Base of a 10 kg RF matching box, uppermost in service: no vents, RF-tight, contents under 98 N.

Outer face y=0, y inward. Inner faces: end walls x=2, 428; rear panel z=5; connector panel z=341.

M3 seam screws at y=11: panels x=26 to 404 every 63, end walls z=29 to 317 every 72.

Through the base, (x;z). M5: capacitors (54;52,106,215,269), ±1.5 in x; post (184.5;163). M3: capacitors (180;54.5,103.5,217.5,266.5). M4: motor partition (213;52,106,215,269), (217;21,154); board partition (311;30,103.5,177,250.5,324); tray (91,154.5;279.5); jack bracket (330.5,395.5;302.5); transformer 42x42 about (349;235.5); inductor 42x55 about (349;147.5); blocking capacitor 38x26 about (356;46); filter (243.5;239,293); pillar (248;152); bypass (392;85); earth block (394.75,407.25;265). Trimmer access: (290;303.5,314.5).

Sockets seat at z=341, wired before the connector panel goes on: D-sub 25 (x=215,y=52), shell 20 (251.5,52), screws y±17, 12 mm interlock (251.5,92). Panel screws: (215,93), (268,93).

Rooms 5-40 C; 400 a year.

The base has to carry nearly every unit in the box and close the RF screen without a vent. I fold it from 2 mm 5052-H32 aluminium. A laser cuts all the holes in one flat blank, and at 400 a year there is no casting tool to repay. A clear conductive coat keeps the seams in contact.

Four 18 mm flanges, bent at 2 mm inside radius, meet the panels and end walls. They hold 24 M3 press nuts, because 2 mm of sheet gives only four threads. Each flange ends 1 mm inside the next bend line, so the corners need no reliefs.

The connector-side flange runs on as a tongue 74 mm wide, up to y=105. The sockets bolt to it and are soldered while the base lies open.

The capacitors' M5 holes at x=54 are slots with 3 mm of travel, which takes the ±1.5 mm. Countersinks are 1.35 mm deep and leave 0.65 mm of straight hole.

The part in CadQuery (millimetres):

```python
"""Base."""

import math

import cadquery as cq

X, Y, Z = cq.Vector(1, 0, 0), cq.Vector(0, 1, 0), cq.Vector(0, 0, 1)


def corners(centre, wide, high):
    return [(centre[0] + i * wide / 2, centre[1] + j * high / 2) for i in (-1, 1) for j in (-1, 1)]


CLEAR = {2: 2.4, 3: 3.4, 4: 4.5, 5: 5.5, 6: 6.6}
CLINCH_HOLE = {3: 4.2, 4: 5.4, 5: 6.4}
SUNK_HOLE, SUNK_HEAD = {3: 3.6, 4: 4.8}, {3: 6.3, 4: 7.5}  # M3 to ISO 7046, M4 with the small JIS head
LENGTH = 430
HEIGHT = 340
SHEET, LIP = 2, 18
REAR = 3
TOP, MID = REAR + HEIGHT, REAR + HEIGHT / 2
SEAM = 11
SEAM_X = [LENGTH / 2 + 63 * i for i in range(-3, 4)]
SEAM_Z = [72 * i for i in range(-2, 3)]  # about the middle
PANEL_BASE = [(x, SEAM) for x in SEAM_X]
DSUB_SCREWS = 47.04
INTERFACE = (215, 52)
SUPPLY = (251.5, 52)
SUPPLY_SHELL = 20
SUPPLY_SCREWS = 34
INTERLOCK = (SUPPLY[0], 92)
INTERLOCK_THREAD = 12
PANEL_SUB = [(215, 93), (268, 93)]
SUB_X, SUB_DEEP, SUB_Z = (202, 276), 105, TOP - SHEET
LOAD_Z, TUNE_Z = 242, 79
AXES_Z = (LOAD_Z, TUNE_Z)
END_X, END_SPAN, DRIVE_X, DRIVE_SPAN = 54, 54, 180, 49
BASE_END = [(END_X, z + s * END_SPAN / 2) for z in AXES_Z for s in (-1, 1)]
BASE_DRIVE = [(DRIVE_X, z + s * DRIVE_SPAN / 2) for z in AXES_Z for s in (-1, 1)]
BASE_MOTOR_SUNK = [(213, z) for _, z in BASE_END]
BASE_MOTOR_PAN = [(217, z) for z in (21, 154)]
DIVIDE_X = 311
BASE_DIVIDE = [(DIVIDE_X, 30 + 73.5 * i) for i in range(5)]
BASE_TRAY = [(91, 279.5), (154.5, 279.5)]
POST, PILLAR, BYPASS = (184.5, 163), (248, 152), (392, 85)
FILTER, FILTER_SPAN = (243.5, 266), 54
BASE_LF_BRACKET = [(330.5, 302.5), (395.5, 302.5)]
EARTH_BLOCK, EARTH_SPAN = (401, 265), 12.5
TRANSFORMER, TRANSFORMER_SCREWS = (349, 235.5), (42, 42)
INDUCTOR, INDUCTOR_SCREWS = (TRANSFORMER[0], 147.5), (42, 55)
BLOCKING, BLOCKING_SCREWS = (356, 46), (38, 26)
TRIMMERS, TRIMMER_HOLE = [(290, 314.5), (290, 303.5)], 4
CAP_FLOAT = 3  # slots at the far ends take a capacitor that is 1.5 long or short


def fold(edge, out, up, length, height, t):
    """A bend at an inside radius of one thickness, and its leg; edge is the middle of the sharp outside corner."""
    s = math.sqrt(0.5)
    return (
        cq.Workplane(cq.Plane(edge, xDir=out, normal=out.cross(up)))
        .moveTo(-2 * t, 0)
        .threePointArc((2 * t * (s - 1), 2 * t * (1 - s)), (0, 2 * t))
        .lineTo(0, height)
        .lineTo(-t, height)
        .lineTo(-t, 2 * t)
        .threePointArc((t * (s - 2), t * (2 - s)), (-2 * t, t))
        .close()
        .extrude(length / 2, both=True)
    )


def around(size):
    return -size / 2, size / 2


def pair(centre, span):
    return [(centre[0], centre[1] + s) for s in around(span)]


INNER = (REAR + SHEET, TOP - SHEET)
SETBACK = 2 * SHEET + 1
WALL_BASE = [(SEAM, MID + z) for z in SEAM_Z]
BASE_FEET = [*corners(TRANSFORMER, *TRANSFORMER_SCREWS), *corners(INDUCTOR, *INDUCTOR_SCREWS),
             *corners(BLOCKING, *BLOCKING_SCREWS)]
BASE_UNITS = [*pair(FILTER, FILTER_SPAN), PILLAR, BYPASS,
              *[(EARTH_BLOCK[0] + s, EARTH_BLOCK[1]) for s in around(EARTH_SPAN)]]

# The flat sheet ends where the bends begin.
base = cq.Workplane("XY").box(LENGTH - 6 * SHEET, SHEET, HEIGHT - 6 * SHEET).translate((LENGTH / 2, SHEET / 2, MID))
for z, out in zip(INNER, (-Z, Z)):
    base = base.union(fold((LENGTH / 2, 0, z), out, Y, LENGTH - 2 * (SHEET + SETBACK), LIP, SHEET))
for x, out in ((SHEET, -X), (LENGTH - SHEET, X)):
    base = base.union(fold((x, 0, MID), out, Y, HEIGHT - 2 * (SHEET + SETBACK), LIP, SHEET))

# The upper flange runs on as a sub-panel for the sockets.
base = base.union(
    cq.Workplane("XY")
    .box(SUB_X[1] - SUB_X[0], SUB_DEEP - LIP, SHEET, centered=False)
    .translate((SUB_X[0], LIP, SUB_Z - SHEET))
)

# Upper and lower flanges, and the sub-panel
base = (
    base.copyWorkplane(cq.Workplane("XY", origin=(0, 0, SUB_Z)))
    .pushPoints(PANEL_BASE)
    .hole(CLINCH_HOLE[3])
    .pushPoints([INTERFACE])
    .rect(11.4, 41)
    .cutBlind(-SHEET)
    .pushPoints(pair(INTERFACE, DSUB_SCREWS))
    .hole(3.2)
    .pushPoints([SUPPLY])
    .hole(SUPPLY_SHELL + 1)
    .pushPoints([INTERLOCK])
    .hole(INTERLOCK_THREAD + 0.2)
    .pushPoints(PANEL_SUB + pair(SUPPLY, SUPPLY_SCREWS))
    .hole(CLINCH_HOLE[3])
)

# Side flanges
base = (
    base.copyWorkplane(cq.Workplane("YZ", origin=(LENGTH, 0, 0)))
    .pushPoints(WALL_BASE)
    .hole(CLINCH_HOLE[3])
)

# Sheet, from the outside
base = (
    base.copyWorkplane(cq.Workplane("XZ"))
    .pushPoints(BASE_END)
    .slot2D(CAP_FLOAT + CLEAR[5], CLEAR[5])  # under the washers
    .cutBlind(-SHEET)
    .pushPoints([POST])
    .hole(CLEAR[5])
    .pushPoints(BASE_TRAY + BASE_MOTOR_PAN + BASE_DIVIDE + BASE_FEET)
    .hole(CLEAR[4])
    .pushPoints(TRIMMERS)
    .hole(TRIMMER_HOLE)
    .pushPoints(BASE_DRIVE)
    .cskHole(SUNK_HOLE[3], SUNK_HEAD[3], 90)
    .pushPoints(BASE_MOTOR_SUNK + BASE_LF_BRACKET + BASE_UNITS)
    .cskHole(SUNK_HOLE[4], SUNK_HEAD[4], 90)
)

result = base
```
